Please design the carrier for a removable battery, 40 a year. Crews change it on site, often with wet gloves, so it must pull out easily and must not allow the probe to be closed with the battery reversed.

The datum is the contact face at the bottom of a 33 mm bay; distances run toward the opening.
- The case's rim rests on the datum. A round board, 29 mm by 1.6 mm, must lie with its face 1 mm from the datum.
- The glued-in cell pack is 27 mm in diameter and 73 mm long. Its wires to the board need about 2 mm.
- The screwed plug that closes the bay ends at 83 mm. It has a central recess 24 mm in diameter that reaches to 98 mm. Its thread first engages at 96 mm. With the plug out, the bay's mouth is at 113 mm, and its M36 x 1.5 thread leaves a bore of 34.4 mm from 85 to 96 mm.
- A rubber ring, 23 mm inside and 4 mm thick, lies between case and plug and should be squeezed to 3 mm.

A round cup with a knob on its closed end does all three jobs, with a hook to pull the knob by. It is turned from ABS rod, which insulates the cells and takes glue; 40 a year would not repay a mould.

The cup is 32.6 mm outside, 0.4 mm under the bay, and 80 mm long. That leaves the 3 mm asked for the ring, which sits round a 23 mm boss. The 27.5 mm bore leaves a wall of about 2.5 mm. At the mouth a 29.2 mm step seats the board 1 mm below the rim, with 2.4 mm behind it for the wires.

The knob is 14 mm across with a 9 mm waist to pull it by, and it lies inside the plug's recess with 2 mm to spare at the end. It also prevents reversal. Over the knob the case is 96 mm long, so a reversed case holds the plug off just where its thread would start.

The knob can't be gripped with gloves: its end lies 17 mm inside the bay's mouth, and the thread leaves only 10 mm beside it for a finger. So each probe comes with a hook, kept with the tools and away from any battery's open end, where brass could short the contacts: a 3 mm brass rod, too soft to scratch the bay, 80 mm long, with a handle for a gloved hand. Its end is bent square and measures 8 mm across, so it passes beside the knob and catches the 2.5 mm step at the waist. A cord loop on the knob won't do: with the plug off it would lie beside the knob, out of reach, and a strand caught beside the plug would let water in.

The part in CadQuery (millimetres):

```python
"""Battery case. z = 0 is the outside of the closed end, and the knob points to -z; the rim, which rests on the brief's datum, is at z = 80."""

import cadquery as cq

CASE_D = 32.6
CASE_L = 80
CASE_BORE = 27.5
CASE_TAIL = 2
CASE_STEP = 23
CASE_BOSS = 2.5
KNOB_D, KNOB_L, KNOB_WAIST, KNOB_WAIST_L = 14, 16, 9, 6                     # a 3 mm hook catches the waist to pull it out; wrong way round, the knob keeps the plug off its thread
DISC_D = 29
BOARD_T = 1.6
CONTACT_OUT = 1
CASE_SEAT = CASE_L - CONTACT_OUT - BOARD_T


def half_section(corners):
    return cq.Workplane("XZ").polyline([(d / 2, z) for d, z in corners]).close()


def band(d0, d1, z0, z1):
    """The section of a groove or a ring."""
    return half_section([(d0, z0), (d1, z0), (d1, z1), (d0, z1)])


CASE_OUTLINE = [(0, -KNOB_L), (KNOB_D, -KNOB_L), (KNOB_D, -CASE_BOSS), (CASE_STEP, -CASE_BOSS), (CASE_STEP, 0), (CASE_D, 0), (CASE_D, CASE_L), (DISC_D + 0.2, CASE_L), (DISC_D + 0.2, CASE_SEAT),
                (CASE_BORE, CASE_SEAT), (CASE_BORE, CASE_TAIL), (0, CASE_TAIL)]

groove = band(KNOB_WAIST, 2 * KNOB_WAIST, 3 - KNOB_L, 3 - KNOB_L + KNOB_WAIST_L).revolve(360, (0, 0), (0, 1))

result = (
    half_section(CASE_OUTLINE)
    .revolve(360, (0, 0), (0, 1))
    .faces("<Z").edges().chamfer(0.5)
    .faces(">Z").edges(cq.selectors.RadiusNthSelector(-1)).chamfer(0.3)
    .cut(groove)
)
```
